This door closes the bay of three AA cells in a toy robot's back. EN 62115 applies: a tool must be needed to open it, and its screw must stay with it.

In mm, x from the middle, z above the floor, y to the rear from the plane where the body's front and rear shells meet:
- The shell's recess is 1.6 deep, from y 26.9 to the outside at 28.5. It spans x ±24.6 and z 61.7 to 120.1, with 1.5 corners.
- Below, it runs on as a lobe of radius 4 round the screw at x 0, z 57. There a round seat of radius 3.9 goes down to y 24.9.
- Above, two pockets under the rim at x ±12 are 8.6 wide, reach z 122.2 and go down to y 24.3.
- The cells reach y 26.2, and live contact plates reach y 24.4 below the rim.
- The screw is 2.6 × 12 with a 1.8 waist along its first 6.7; its head is 5 wide and 2.2 high. The shell's thread begins at y 19.6.
- 100,000 a year, handled by parents.

One screw and two hooks hold the door: fewer screws to undo, and still no way in without a tool. It is a 1.6 mm plate of ABS, injection moulded, with 0.2 mm of play round its edge.

The tabs at the top are 7.8 mm wide and reach 1.6 mm under the rim. Their undersides are at y 25.6, which leaves 1.2 mm to the live plates. Their step is flush with the plate's edge at z 119.9: only 0.1 mm lower, it would leave a slit 0.1 mm deep and 0.08 mm high under that edge, and a mould that opens along y can't form one.

At the foot, an ear carries the screw. The head sinks fully into a 2.2 mm deep seat, with 1.4 mm of plastic under it. The eye is 2.1 mm wide: the 2.6 mm thread cuts its way through once, and then the 1.8 mm waist turns freely and the screw can't drop out. When undone, its 5.3 mm of thread fits between the eye and the shell's thread.

Four raised bars, 0.5 mm high, give a thumb some hold.

CAD program (CadQuery, mm):

```python
"""Battery door."""

import cadquery as cq

LEAD_IN = 0.4  # the bevel round the foot of the screw's ear
SHELL_SCREW = 2.6
PLINTH_Y = 28.5
BAY_HALF = 23.3
BAY_Z = (63, 118.5)
BAY_WALL = 1.6
DOOR_THICKNESS, DOOR_SCREW_Z, DOOR_TAB_X, DOOR_EAR_R = 1.6, 57, 12, 4
DOOR_Y = PLINTH_Y - DOOR_THICKNESS
DOOR_EYE_D = 2.1
DOOR_EYE_LENGTH = 1.4
DOOR_SEAT_Y = PLINTH_Y - 2.2
DOOR_FOOT_Y = DOOR_SEAT_Y - DOOR_EYE_LENGTH


def turned(profile):
    """A solid of revolution about the screw's axis, from points (radius, place along the axis)."""
    return (
        cq.Workplane("XY", origin=(0, 0, DOOR_SCREW_Z))
        .polyline(profile)
        .close()
        .revolve(360, (0, 0, 0), (0, 1, 0))
    )


def door_plate(more=0):
    """In x and z: the lid over the bay, and the ear for its screw."""
    top, foot = BAY_Z[1] + BAY_WALL, BAY_Z[0] - 1.3
    lid = (
        cq.Workplane("XZ", origin=(0, DOOR_Y, (top + foot) / 2))
        .rect(2 * (BAY_HALF + 1.3 + more), top - foot + 2 * more)
        .extrude(-DOOR_THICKNESS)
        .edges("|Y")
        .fillet(1.5 + more)
    )
    ear_d = 2 * (DOOR_EAR_R + more)
    ear = (
        cq.Workplane("XZ", origin=(0, DOOR_Y, DOOR_SCREW_Z + 4))
        .slot2D(8 + ear_d, ear_d, 90)
        .extrude(-DOOR_THICKNESS)
    )
    return lid.union(ear)


def make_battery_door():
    top = BAY_Z[1] + BAY_WALL
    eye, head = DOOR_EYE_D / 2, SHELL_SCREW + 0.05
    door = (
        door_plate(-0.2)
        .union(turned([
            (0, DOOR_FOOT_Y), (DOOR_EAR_R - 0.3 - LEAD_IN, DOOR_FOOT_Y), (DOOR_EAR_R - 0.3, DOOR_FOOT_Y + LEAD_IN),
            (DOOR_EAR_R - 0.25, DOOR_Y), (0, DOOR_Y),
        ]))
        .cut(turned([
            (0, DOOR_FOOT_Y), (eye, DOOR_FOOT_Y), (eye, DOOR_SEAT_Y - 0.25), (eye + 0.25, DOOR_SEAT_Y),
            (head, DOOR_SEAT_Y), (head + 0.05, PLINTH_Y), (0, PLINTH_Y),
        ]))
    )
    for x in (-DOOR_TAB_X, DOOR_TAB_X):  # the tabs' step is flush with the plate's edge, so that no slit is left under it
        tab = (
            cq.Workplane("YZ", origin=(x, 0, 0))
            .polyline([
                (DOOR_Y + 0.5, top - 2.4), (DOOR_Y + 0.5, top - 0.2), (DOOR_Y - 0.08, top - 0.2),
                (DOOR_Y - 0.08, top + 1.1), (DOOR_Y - 0.4, top + 1.6), (DOOR_Y - 1.3, top + 1.6),
                (DOOR_Y - 1.3, top - 1.3), (DOOR_Y, top - 2.4),
            ])
            .close()
            .extrude(3.9, both=True)
        )
        door = door.union(tab)
    ribs = (
        cq.Workplane("XZ", origin=(0, PLINTH_Y, 0))
        .pushPoints([(0, BAY_Z[0] + 4 + 2.5 * k) for k in range(4)])
        .slot2D(14, 1.2)
        .extrude(-0.5)
    )
    return door.union(ribs)


result = make_battery_door()
```
